Bottom plate for one end of a heavy drone's frame. Datum: the aircraft's centre, x along it, y across, in mm. All positions repeat at −y unless noted.
- Lies flat on a corner casting that reaches out to y 239, and on an arm root at x 288 to 360.
- M5 frame screws: (198.3, 229.5), (248.4, 209.3), (173, 162), (178, 50), (297, 28), (353, 28).
- M5 leg screws: (241.6, 180.5), (269.7, 141.6), (233, 144.6).
- 6 mm dowels: (181, 184), (280.5, 141), (297, 17). The first two share 3.4 kN of shear in the plate's plane.
- Aerial jack, 6.35 mm thread: (213, 198).
- Sensor grommet for a 12 mm hole: (324, 62), one side only.
- A 2 mm upright wall at x 166 to 168 has 24 mm tabs at y 0 and ±100.
- Beyond x 289, stay inside half width 150, narrowing to 90 at x 362.
- Outdoor use; 500 a year.

This plate works in shear, so flat 6061-T6 sheet does the job. At 2 mm, two dowels give 3400 / (2 × 6 × 2) = 142 MPa of bearing, which this alloy carries. The outline and all other holes are laser cut, but the dowel holes, drawn at their finished 6 mm, are left out of the cutting file. They are then drilled and reamed together with the casting and the arm root, because separately made holes wouldn't share the load.

The screw holes are 5.5 mm, so the M5 screws only clamp and never fight the dowels for position. The edge follows the casting out to y 239. Beyond x 288 it steps in to a half width of 144 and tapers to 76 at x 362, inside the room allowed. Three slots of 24.2 x 2.2 mm take the wall's tabs with 0.1 mm a side. The aerial's hole is 6.5 mm. The outline's corners have a 2 mm radius.

The part in CadQuery (millimetres):

```python
"""Lower deck."""

import math
import cadquery as cq

ARM_Z = 614  # axis of the side arms, and middle of the frame
SIDE_MOTOR = (565, 1065)
SIDE_ANGLE, SIDE_REACH = 68, 823  # reach: from the fold pin to the motor
SIDE_SLEEVE = 82
FRAME_H, DECK_T = 70, 2
BEAM_Y = 175
BLOCK_W = 70
BLOCK_WALL = 14
LOBE_TIP = (266, 193)
BLOCK_SCREW_V, ROOT_SCREW = 27, (173, 162)
ROOT_SCREW_X = (297, 353)
ROOT_SCREW_Y = 28
DECK_BACK, DECK_NOSE = 160, 362
LOWER_DECK_Y = (144, 76)
SENSOR_PORT = (324, 62, 12, 18)
WALL_X, WALL_TABS, WALL_TAB_W = 166, (-100, 0, 100), 24
PILLAR_AT = (178, 50)  # ties the decks together, so that the upper one can't buckle at full thrust
DOWEL = (6, 12)
BLOCK_DOWELS, ROOT_DOWEL = ((181, 184), (280.5, 141)), (297, 17)
ANTENNA_AT = (213, 198)
SMA_HOLE = 6.5
NOTCH_X = 289
SKID_LEAN = 10
LEG_SPLAY = 13.5
SKID_CORNER = 387
FOOT_Y = 256
FOOT_D = 50
MOUNT_SCREWS = ((4, 24), (4, -24), (-24, 0))
CLEAR = {3: 3.4, 4: 4.5, 5: 5.5, 6: 6.6, 8: 8.4}
BOTH = (1, -1)


def sin(degrees):
    return math.sin(math.radians(degrees))


def cos(degrees):
    return math.cos(math.radians(degrees))


def spot(place, *point):
    """A point of a piece, where it lies in the product."""
    return (place * cq.Location(point)).toTuple()[0]


FLOOR_Z = ARM_Z - FRAME_H / 2
UNDER_Z = FLOOR_Z - DECK_T
STATION = cq.Vector(SIDE_MOTOR[0] - SIDE_REACH * cos(SIDE_ANGLE), SIDE_MOTOR[1] - SIDE_REACH * sin(SIDE_ANGLE), 0)
ALONG, ACROSS = cq.Vector(cos(SIDE_ANGLE), sin(SIDE_ANGLE), 0), cq.Vector(sin(SIDE_ANGLE), -cos(SIDE_ANGLE), 0)
SIDE_PIN = SIDE_SLEEVE + BLOCK_WALL / 2
LEG_UP = cq.Vector(-sin(LEG_SPLAY), -cos(LEG_SPLAY) * sin(SKID_LEAN), cos(LEG_SPLAY) * cos(SKID_LEAN))  # of the rear right leg
LEG_HEADING = math.degrees(math.atan2(-LEG_UP.y, -LEG_UP.x))


def on_arm(along, across):
    """A point in plan at the rear right corner, measured from that arm's fold pin."""
    point = STATION + ALONG * along + ACROSS * across
    return point.x, point.y


def on_leg(z):
    """The axis of the rear right leg at a height."""
    return cq.Vector(SKID_CORNER, FOOT_Y, FOOT_D / 2) + LEG_UP * ((z - FOOT_D / 2) / LEG_UP.z)


LEG_MOUNT = cq.Location(on_leg(UNDER_Z), cq.Vector(0, 0, 1), LEG_HEADING)
LEG_SCREWS = [spot(LEG_MOUNT, x, y, 0)[:2] for x, y in MOUNT_SCREWS]
BLOCK_SCREWS = [*(on_arm(-SIDE_PIN, s * BLOCK_SCREW_V) for s in BOTH), ROOT_SCREW]
ROOT_SCREWS = [(x, ROOT_SCREW_Y) for x in ROOT_SCREW_X]


def mirrored(points):
    """Half an outline, completed across y = 0."""
    return [*points, *((x, -y) for x, y in reversed(points))]


def side_wall_x(y, across):
    """Where a line along the rear right arm, so far across from its axis, reaches y."""
    return on_arm((y - STATION.y - across * ACROSS.y) / ALONG.y, across)[0]


BLOCK_FRONT = [on_arm(-SIDE_SLEEVE, s * BLOCK_W / 2) for s in BOTH]
BLOCK_HEEL, LOBE_NOOK = (side_wall_x(BEAM_Y, -BLOCK_W / 2), BEAM_Y), (side_wall_x(LOBE_TIP[1], BLOCK_W / 2), LOBE_TIP[1])


def both_sides(points):
    return [(x, side * y) for x, y in points for side in BOTH]


LOWER_SCREWS = [*BLOCK_SCREWS, PILLAR_AT]
DECK_DOWELS = [*BLOCK_DOWELS, ROOT_DOWEL]
dowel_hole = DOWEL[0]

edge = [(DECK_BACK, BEAM_Y), BLOCK_HEEL, *BLOCK_FRONT[::-1], LOBE_NOOK, (LOBE_TIP[0], BEAM_Y), (NOTCH_X - 1, BEAM_Y),
        (NOTCH_X - 1, LOWER_DECK_Y[0]), (DECK_NOSE, LOWER_DECK_Y[1])]

result = (
    cq.Workplane("XY")
    .polyline(mirrored(edge))
    .close()
    .extrude(DECK_T)
    .edges("|Z")
    .fillet(2)
    .faces(">Z")
    .workplane(origin=(0, 0, 0))
    .pushPoints([(WALL_X + DECK_T / 2, y) for y in WALL_TABS])
    .rect(DECK_T + 0.2, WALL_TAB_W + 0.2)
    .cutBlind(-DECK_T)
    .pushPoints(both_sides([*LOWER_SCREWS, *LEG_SCREWS, *ROOT_SCREWS]))
    .hole(CLEAR[5])
    .pushPoints(both_sides([ANTENNA_AT]))
    .hole(SMA_HOLE)
    .pushPoints(both_sides(DECK_DOWELS))
    .hole(dowel_hole)
    .pushPoints([SENSOR_PORT[:2]])
    .hole(SENSOR_PORT[2])
)
```
